Chips and dust must be kept out of the middle of a three-jaw gripper, where a greased drive rises to 0.3 mm below the housing's top face; this part closes that opening and comes off for regreasing. Taking the top face and the gripper's axis as datum, there are three M3 threads on a 25 mm circle midway between the jaws, and three jaws 10.5 mm wide whose noses slide 0.17 mm below the face. The top face also has three 8 mm holes, the seats of an optional spring pusher, which must stay open: seen from above and looking outward through each thread, one is centred 19 mm out from the axis and 5 mm to the left. Each closed jaw steps down to its finger seat 11.75 mm from the axis, and the part must not overhang that seat; it carries no working load, lives in dry workshop air, and 600 a year are wanted.

With no load to carry, the cover only has to lie flat and hold three screw heads. I mill it from 2 mm 6061-T6 sheet in one set-up and anodise it. That thickness takes the M3 countersunk heads flush.

The outline is a triangle whose edges stand 11.75 mm from the axis, one square to each jaw. They line up with the closed jaws' steps, so the finger seats stay free. A 32.5 mm circle cuts the corners off just outside the countersinks. With the circle alone, each corner would reach 0.6 mm over the pusher seat beside it, and an 8 mm pusher wouldn't go in with the cover on. So each corner has a round notch of 9 mm diameter, concentric with that seat; it leaves 0.6 mm of metal beside the countersink, less the edge's chamfer.

The underside is plain, since the noses pass only 0.17 mm below it. There are no pins or register either: the three countersunk heads centre the cover well enough for a part that guides nothing. The upper edges have a 0.2 mm chamfer for the hands that fit fingers beside it.

The part in OpenSCAD (millimetres):

```openscad
// Cover.

$fn = 192;
eps = 0.01;

JAWS = 3;
FIRST_JAW_ANGLE = 90;
JAW_ANGLES = [for (n = [0 : JAWS - 1]) FIRST_JAW_ANGLE + n * 360 / JAWS];
SECTOR_ANGLES = [for (a = JAW_ANGLES) (a + 180) % 360];  // midway between the jaws, where the screws and the cut corners are
SINK_ANGLE = 90;
COVER_D = 32.5;
COVER_INNER_D = 23.5;
COVER_T = 2;
COVER_EDGE = 0.2;
COVER_SCREW_PCD = 25;
PUSHER_R = 19;
PUSHER_OFFSET = 5;
PUSHER_NOTCH_D = 9;  // the notches keep the housing's 8 mm pusher seats open
SCREW_HEAD_D = 6;
SCREW_RIM = 0.1;
SCREW_HOLE_D = 3.4;
COVER_SINK_D = SCREW_HEAD_D + 2 * SCREW_RIM;

// Places its children r out along the direction angle, side to the left of it, at height z.
module polar(angle, r, side = 0, z = 0) {
    rotate([0, 0, angle]) translate([r, side, z]) children();
}

// A round plate with its top edge chamfered.
module disc() {
    hull() {
        cylinder(h = COVER_T - COVER_EDGE, d = COVER_D);
        cylinder(h = COVER_T, d = COVER_D - 2 * COVER_EDGE);
    }
}

// A regular plate with its corners in the sectors and its top edge chamfered.
module jaw_polygon() {
    to_corner = 1 / cos(180 / JAWS);
    rotate([0, 0, SECTOR_ANGLES[0]])
        hull() {
            cylinder(h = COVER_T - COVER_EDGE, r = COVER_INNER_D / 2 * to_corner, $fn = JAWS);
            cylinder(h = COVER_T, r = (COVER_INNER_D / 2 - COVER_EDGE) * to_corner, $fn = JAWS);
        }
}

// Cuts a pusher notch and the chamfer along its top edge.
module pusher_notch() {
    translate([0, 0, -eps])
        cylinder(h = COVER_T + 2 * eps, d = PUSHER_NOTCH_D);
    translate([0, 0, COVER_T - COVER_EDGE])
        cylinder(h = COVER_EDGE + eps,
                 r1 = PUSHER_NOTCH_D / 2,
                 r2 = PUSHER_NOTCH_D / 2 + COVER_EDGE + eps);
}

// Cuts a countersunk screw hole down from z = 0.
module screw_hole() {
    slope = tan(SINK_ANGLE / 2);
    sink_depth = (COVER_SINK_D - SCREW_HOLE_D) / 2 / slope;
    translate([0, 0, -COVER_T - eps])
        cylinder(h = COVER_T + 2 * eps, d = SCREW_HOLE_D);
    translate([0, 0, -sink_depth])
        cylinder(h = sink_depth + eps,
                 r1 = SCREW_HOLE_D / 2,
                 r2 = COVER_SINK_D / 2 + eps * slope);
}

module cover() {
    difference() {
        intersection() {
            disc();
            jaw_polygon();
        }
        for (a = SECTOR_ANGLES) {
            polar(a, PUSHER_R, PUSHER_OFFSET) pusher_notch();
            polar(a, COVER_SCREW_PCD / 2, z = COVER_T) screw_hole();
        }
    }
}

cover();
```
